This pin keeps a drone's plug-on wing panel from sliding off. The panel is pushed on by hand and must click home without tools.

- Datum: the joint face, on the pin's axis.
- Panel side: the pin is fixed in a blind hole 6.15 mm across and 22 mm deep.
- Fixed wing side: it enters a 6.3 mm hole; there is free space to 14 mm beyond the joint.
- The catch is a steel plate 1.21 mm thick, 4.3 to 5.51 mm beyond the joint. At rest the upper edge of its hole stands 1.6 mm above the pin's axis. It can lift 2 mm against 7.5 N.
- Pull: a 0.72 kg panel at 4 g, 28 N.
- Outdoor use, rain, frequent rigging.
- 240 a year.

The pin has to lift the plate on its way in and catch it once home. It rubs on steel in the rain, so I turn it from 303 stainless, 6 mm across, working from both ends in a collet.

The tip is 2 mm across, so it passes under the plate's edge with 0.6 mm to spare. It then widens to 6 mm over 5 mm of length. That slope of about 22° lifts the plate 1.4 mm for roughly 3 N of push, plus friction.

Behind it a groove runs from 4 to 5.85 mm beyond the joint, which gives the plate about 0.3 mm each side. Its 3 mm root leaves 0.1 mm under the plate's edge. The plate bears only on the upper side of the groove's wall, up to 3 mm off the axis, so 28 N bends the root as well as pulling it: 4 MPa of pull and at most 32 MPa of bending, 36 MPa in all. 303 yields at about 200 MPa or more, so the root holds.

The other end fills the 22 mm hole. Two grooves, 1.85 mm wide and 0.5 mm deep, key the glue, because a smooth pin would rely on adhesion alone. A 0.5 mm chamfer starts it in the hole.

CAD program (CadQuery, mm):

```python
"""Lock pin."""

import cadquery as cq

LOCK_PIN_D = 6
LOCK_PIN = [(0, -13), (1, -13), (3, -8), (3, 21.5), (2.5, 22), (0, 22)]
LOCK_NOTCH, LOCK_GLUE_GROOVES = (1.5, (-5.85, -4)), [(2.5, (8, 9.85)), (2.5, (15, 16.85))]  # root radius, from and to

pin = cq.Workplane("XZ").polyline(LOCK_PIN).close().revolve(360, (0, 0, 0), (0, 1, 0))
for root, (low, high) in (LOCK_NOTCH, *LOCK_GLUE_GROOVES):
    ring = cq.Workplane("XY").workplane(offset=low).circle(LOCK_PIN_D).circle(root).extrude(high - low)
    pin = pin.cut(ring)

result = pin
```
